We lift the finished robot, 180 kg, by two DIN 580 M10 eyes screwed into its turret. The eye's shank is 17 mm long, but the iron at one lifting point is only 10 mm thick, since a cable clamp's seat is milled into its underside, and has the cable room beneath it. I need a seat that gives the eye its full thread without reaching into that room.

Measured from the machined face of the turret: the turret has an M20 × 1.5 thread going down, right through the 10 mm at one point and 15 mm deep at the other, in a flat spot 40 mm across. Assume that one eye may take the whole weight, 1.8 kN. An M10 × 16 screw closes the hole while the robot works. Two per robot, 800 a year.

Since 10 mm of iron can't hold a 17 mm shank, the missing length has to stand above the face. The seat is a threaded bush with a collar: 9 mm of M20 × 1.5 below, and a collar 38 mm across and 13 high above. The M10 thread runs right through, 22 mm, so the eye's tip stops 4 mm below the face. The cable room, where the robot's leads pass, sets the length below the face (`EYE_BUSH_L`): 12 mm would reach 2 mm into it, and 9 end 1 mm short of it. The 5.35 mm of full M20 thread between relief and chamfer are ample for 1.8 kN.

The collar seats in the 40 mm spot face and takes side pull from a slanting sling. A relief 17.6 mm in diameter under it lets the bush screw home; 3.8 mm of steel remain there round the M10 thread. C45 is ample for 1.8 kN. Everything lies on one axis, so the piece is turned, threaded and tapped from bar.

The model, in CadQuery:

```python
"""Eye seat. A bush, locked in the turret, whose thread takes the whole 17 shank of a DIN 580 M10 lifting eye; a screw blanks it while the robot works."""

import cadquery as cq

EYE_D, EYE_H, EYE_THREAD, EYE_BUSH, EYE_BUSH_L = 38, 13, 10, 20, 9  # the bush ends 1 short of the cable room, under 10 of iron
EYE_RELIEF_D, EYE_RELIEF_W = 17.6, 2.65

eye = (
    cq.Workplane("XY")
    .circle(EYE_D / 2)
    .extrude(EYE_H)
    .faces(">Z")
    .edges()
    .chamfer(1)
    .faces("<Z")
    .workplane()
    .circle(EYE_RELIEF_D / 2)
    .extrude(EYE_RELIEF_W)
    .faces("<Z")
    .workplane()
    .circle(EYE_BUSH / 2)
    .extrude(EYE_BUSH_L - EYE_RELIEF_W)
    .faces("<Z")
    .edges()
    .chamfer(1)
    .faces("<Z")
    .workplane()
    .hole(EYE_THREAD)
)

result = eye
```
